In a drone's camera gimbal, this link joins the roll motor behind the camera to the pitch motor at the camera's right side. Datum: where the roll and pitch axes cross; X to the left, Y backward, Z up, in millimetres.

- Roll motor: front face at Y 21.4, three M1.6 threads on an 8 mm circle, 3 mm hollow shaft.
- Pitch motor: outer face at X -28.8, same threads and shaft.
- The camera is 44.6 wide and sweeps back to Y 18.8 as it tilts.
- The camera's round collar, 22.6 across, ends at X -26.3. A notch in it, reaching in to X -24.3, is cut for a 2.4 mm wide stop, straight behind the pitch axis, that ends the pitch.
- A fixed lug 8.7 above the roll axis, from X -1.1 to 1.4, must meet the link at ±35° of roll.
- Two 1.1 mm leads with 2.7 mm wide tails run from the pitch motor's shaft to the roll motor's. A nylon bush, 3.5 mm outside and 3 mm inside, lines each hole that they take through the link.
- Motor torque peaks at 4 mN m; any flexing shows in the picture.
- The link is visible, beside silver parts. 50,000 a year.

Only 2.6 mm lies between the camera's sweep and the roll motor's face, so the link has to be thin and stiff there. I die cast it in aluminium A380 and paint it silver.

Behind the camera it is a plate 1.7 mm thick and about 13 mm high at the roll axis. Its screws are countersunk, since less than 1 mm is left between the plate and the tilting camera. The plate's upper edge strikes the lug at either end of the roll.

At the right it turns forward into a drum, 23.4 mm across, that hides the pitch motor's fastening. The motor sits on a 1.4 mm web inside; the open end gives a driver access and has a step for a cap. A 2.4 mm wide peg reaches into the collar's notch and stops the pitch.

The leads leave through a 3.5 mm hole in the drum's rear wall. The casting draws 0.8° off the pitch axis, leaning backward toward the left: the plate's rear face is parallel to that axis and its front face tapers by 1.6°, so each gets 0.8° of draft. The drum's outside tapers by 1.8°, which leaves it at least 1°. The screw and lead holes are drilled in a jig.

The model, in CadQuery:

```python
"""Yoke: the link between the two motors. X, Y and Z point as in the brief, but the roll and pitch axes cross at (0, PITCH_Y, LENS_Z)."""

import math
import cadquery as cq

WALL = 1.2
PITCH_Y = -92.5
LENS_Z = 51.8
PITCH_PEG = (2.4, 2.2)
LINK_WALL = 1.4
DIE_DRAFT = 1.6
ROLL_SEAT_Y = -71.1
YOKE_HALF = 6.4
POD_MOTOR_H = 6.5
POD_MOTOR_PCD = 8
CAMERA = (44.6, 31.2, 4)  # width, height, corner
DRUM_D = 23.4
DRUM_X = (26.8, 35.3)
DRUM_CAP_D = 19.6
DRUM_BEVEL = 1.0
YOKE_CABLE_X, CABLE_HOLE_D = -32.2, 3.5


def tan(degrees):
    return math.tan(math.radians(degrees))


ROLL_BACK_Y = ROLL_SEAT_Y + POD_MOTOR_H
PITCH_SEAT_X = -CAMERA[0] / 2 - POD_MOTOR_H
SUNK_HEAD = 3.0
SUNK_GRIP = 1.35
M1_6_CLEAR = 1.8
ROLL_MOTOR = cq.Plane(origin=(0, ROLL_BACK_Y, LENS_Z), xDir=(-1, 0, 0), normal=(0, -1, 0))
PITCH_MOTOR = cq.Plane(origin=(PITCH_SEAT_X, PITCH_Y, LENS_Z), xDir=(0, 1, 0), normal=(1, 0, 0))


def motor_holes(motor, face, way, thickness, sunk):
    """Three M1.6 holes and the cable's hole through the link that lies on a motor's face."""
    far = face + way * thickness
    start = cq.Workplane(motor).workplane(offset=face - way * 0.3)
    depth = way * (thickness + 1.1)
    cuts = (
        start.polarArray(POD_MOTOR_PCD / 2, 90, 360, 3).circle(M1_6_CLEAR / 2).extrude(depth)
        .union(start.circle(CABLE_HOLE_D / 2).extrude(depth))
    )
    if sunk:
        tip = face + way * (SUNK_GRIP - (SUNK_HEAD - M1_6_CLEAR) / 2)
        length = abs(far + way * 0.3 - tip)
        head = cq.Solid.makeCone(
            M1_6_CLEAR / 2, M1_6_CLEAR / 2 + length, length, cq.Vector(0, 0, 0), cq.Vector(0, 0, way)
        )
        cuts = cuts.union(
            cq.Workplane(motor).workplane(offset=tip)
            .polarArray(POD_MOTOR_PCD / 2, 90, 360, 3)
            .eachpoint(lambda loc: head.moved(loc), True)
        )
    return cuts


YOKE_PLATE = 1.7


def yoke_half(x):
    """Half the height of the yoke's arm, which has draft along x."""
    return YOKE_HALF - x * tan(DIE_DRAFT / 2)


CAP_T = WALL


def yoke_casting():
    """The far drum, and the one-sided arm that runs from it behind the camera."""
    r, (x0, x1), web = DRUM_D / 2, DRUM_X, -PITCH_SEAT_X
    lean, cap = (x1 - x0) * tan(DIE_DRAFT), DRUM_CAP_D / 2 + 0.05
    high, low, (peg, reach) = yoke_half(-x0), yoke_half(7.5), PITCH_PEG

    def front(x):
        return ROLL_SEAT_Y - YOKE_PLATE + x * tan(DIE_DRAFT)

    plan = (
        cq.Workplane("XY", origin=(0, 0, 40))
        .polyline([
            (-x0 - 2.6, PITCH_Y + r - 1.6),
            (-x0, PITCH_Y + r - 1.6),
            (-x0, front(-x0) - 3.4),
            (-x0 + 3.6, front(-x0 + 3.6)),
            (8, front(8)),
            (8, ROLL_SEAT_Y),
            (-x0 + 2.4, ROLL_SEAT_Y),
            (-x0 - 2.6, ROLL_SEAT_Y - 5),
        ])
        .close()
        .extrude(30)
        .edges(cq.selectors.BoxSelector((-x0 - 3, ROLL_SEAT_Y - 5.2, 50), (-x0 + 3, ROLL_SEAT_Y + 1, 60)))
        .fillet(3)
        .edges(cq.selectors.BoxSelector((-x0 - 0.5, front(-x0) - 4, 50), (-x0 + 4, front(-x0) + 0.5, 60)))
        .fillet(1.5)
    )
    side = (
        cq.Workplane("XZ", origin=(0, -60, 0))
        .polyline([
            (7.5, LENS_Z - low),
            (7.5, LENS_Z + low),
            (-x0, LENS_Z + high),
            (-x0 - 3, LENS_Z + high - 0.2),
            (-x0 - 3, LENS_Z - high + 0.2),
            (-x0, LENS_Z - high),
        ])
        .close()
        .extrude(40)
        .edges(cq.selectors.NearestToPointSelector((7.5, -80, LENS_Z - low)))
        .fillet(3)
        .edges(cq.selectors.NearestToPointSelector((7.5, -80, LENS_Z + low)))
        .fillet(0.8)
    )
    bore = (
        cq.Workplane("YZ", origin=(-x1, PITCH_Y, LENS_Z))
        .circle(DRUM_D / 2 - 1.2)
        .extrude(x1 - x0 + 1)
    )
    drum = (
        cq.Workplane("XY", origin=(0, PITCH_Y, LENS_Z))
        .polyline([
            (-web, 0),
            (-web, r - 1.75),
            (-x0, r - 1.5),
            (-x0, r),
            (-x1 + DRUM_BEVEL, r - lean),
            (-x1, r - lean - DRUM_BEVEL),
            (-x1, cap + 0.05),
            (-x1 + CAP_T, cap),
            (-x1 + CAP_T, cap - 0.5),
            (-web - LINK_WALL, cap - 0.8),
            (-web - LINK_WALL, 0),
        ])
        .close()
        .revolve(360, (0, 0, 0), (1, 0, 0))
        .edges("%CIRCLE")
        .filter(lambda e: web - 0.1 < -e.Center().x < web + LINK_WALL + 0.1)
        .fillet(0.8)
    )
    # runs in a notch of the camera's collar and stops the pitch
    stop = (
        cq.Workplane("YZ", origin=(-x0 - 0.5, PITCH_Y + r - 0.2, LENS_Z))
        .rect(2.4, peg)
        .extrude(reach + 0.5, taper=DIE_DRAFT)
    )
    return plan.intersect(side).cut(bore).union(drum).union(stop)


cable_hole = (
    cq.Workplane("XZ", origin=(YOKE_CABLE_X, PITCH_Y + DRUM_D / 2 + 0.5, LENS_Z))
    .circle(CABLE_HOLE_D / 2)
    .extrude((DRUM_D - DRUM_CAP_D) / 2 + 2.5)
)

yoke = (
    yoke_casting()
    .cut(motor_holes(ROLL_MOTOR, POD_MOTOR_H, 1, YOKE_PLATE, True))
    .cut(motor_holes(PITCH_MOTOR, 0, -1, LINK_WALL, False))
    .cut(cable_hole)
)

result = yoke
```
